Where a thin fibre cable leaves a rigid plug, a sideways pull would kink it. This part spreads the bend.

Datum (mm): the housing's outer end face, on the cable's axis; x away from the housing.

- Cable: Ø3; dressed round a 35 mm radius, with up to 20 N sideways.
- Housing: Ø6.8 opening through a rear wall from x -1.3 to 0. Inside, a second wall ends at x -3.65, and the room between is Ø9.8. The two halves close round the part, which must not pull out.
- Crimp ring on the cable: Ø4.4, x -3.2 to 4.3; the part sits tightly on it.
- A pull tab's grip lies under the cable from x 31.3, 2.2 below the axis. Its arms leave 14.9 of width before that.
- The part is threaded over the cable's free end.
- 0 to 70 °C; 200,000 a year.

Stiffness should fall steadily from the housing to the free cable, so the boot is a tapered rubber sleeve: TPE, injection moulded round a core pin.

A flange of 8.4 diameter and 1.8 length is trapped between the housing's two walls, 2.35 apart. The bore there is 4.2, stretched by 5% over the 4.4 ring. Further out it narrows to the cable's 3.0.

Outside, the body tapers from 6.8 to 4.2 and ends 34.3 from the housing, where its radius of 2.1 clears the grip.

Seven pairs of slots, 0.8 wide and 2.8 apart, soften it, each pair a quarter turn from the last so that it bends both ways. The first four leave about 0.5 of rubber round the bore; the last three reach the cable, where the boot should be softest. Slot floors are flat, so every slot draws with the mould halves. The bend radius under load is still to be tested.

The model, in OpenSCAD:

```openscad
// Boot. x runs along the cable's axis, away from the housing, whose outer end face is at x = 72.2 here.

$fn = 96;

PLAY = 0.1;
ROOM_END = 70.9;
CABLE_D = 3;
BOOT_R = 3.4;
BOOT_END = 106.5;
BOOT = [[78, BOOT_R], [86, 3.15], [94, 2.8], [102, 2.2], [BOOT_END, 2.1]];
BOOT_SLOPES = [-0.03125, -0.03152, -0.06767, -0.05404, 0.01372];  // dr/dx at each point of BOOT, for a smooth curve
BOOT_STEPS = 16;  // segments between two points of BOOT
SLOT_X = 86;
SLOT_PITCH = 2.8;
SLOT_W = 0.8;
SLOT_FLOORS = [2.1, 2.1, 2.1, 2.1, 1, 1, 1];
ANCHOR_D = 3.8;
RING_X = 69;
RING_WALL = 0.3;
RING_L = 7.5;
RING_D = ANCHOR_D + 2 * RING_WALL;
BOOT_X = 68.9;
BOOT_FLANGE_D = 8.4;
BOOT_FLANGE_END = ROOM_END - 2 * PLAY;  // trapped between the housing's two walls
BOOT_GRIP_R = RING_D / 2 - PLAY;  // the boot is stretched over the ring
BOOT_BORE = [
    [BOOT_END, CABLE_D / 2],
    [SLOT_X, CABLE_D / 2 + PLAY],
    [RING_X + RING_L + 0.5, BOOT_GRIP_R],
    [BOOT_X, BOOT_GRIP_R]
];

// Point at t = 0..1 on the cubic from p to q, with slopes m and n at its ends
function cubic(p, q, m, n, t) =
    let (h = q.x - p.x, s = 1 - t)
    [
        p.x + h * t,
        s * s * (1 + 2 * t) * p.y + t * t * (3 - 2 * t) * q.y
            + h * t * s * (s * m - t * n)
    ];

function smooth(points, slopes) = [
    for (i = [0 : len(points) - 2], j = [0 : BOOT_STEPS - 1])
        cubic(points[i], points[i + 1], slopes[i], slopes[i + 1], j / BOOT_STEPS),
    points[len(points) - 1]
];

module body() {
    profile = concat(
        BOOT_BORE,
        [
            [BOOT_X, BOOT_FLANGE_D / 2],
            [BOOT_FLANGE_END, BOOT_FLANGE_D / 2],
            [BOOT_FLANGE_END, BOOT_R]
        ],
        smooth(BOOT, BOOT_SLOPES)
    );
    rotate([0, 90, 0])
        rotate_extrude()
            polygon([for (p = profile) [p.y, p.x]]);
}

// Pairs of slots, each a quarter turn on; the last ones reach the cable
module slots() {
    for (k = [0 : len(SLOT_FLOORS) - 1], side = [0, 180])
        translate([SLOT_X + k * SLOT_PITCH, 0, 0])
            rotate([90 + 90 * k + side, 0, 0])
                translate([-SLOT_W / 2, SLOT_FLOORS[k], -BOOT_R])
                    cube([SLOT_W, BOOT_R, 2 * BOOT_R]);
}

difference() {
    body();
    slots();
}
```
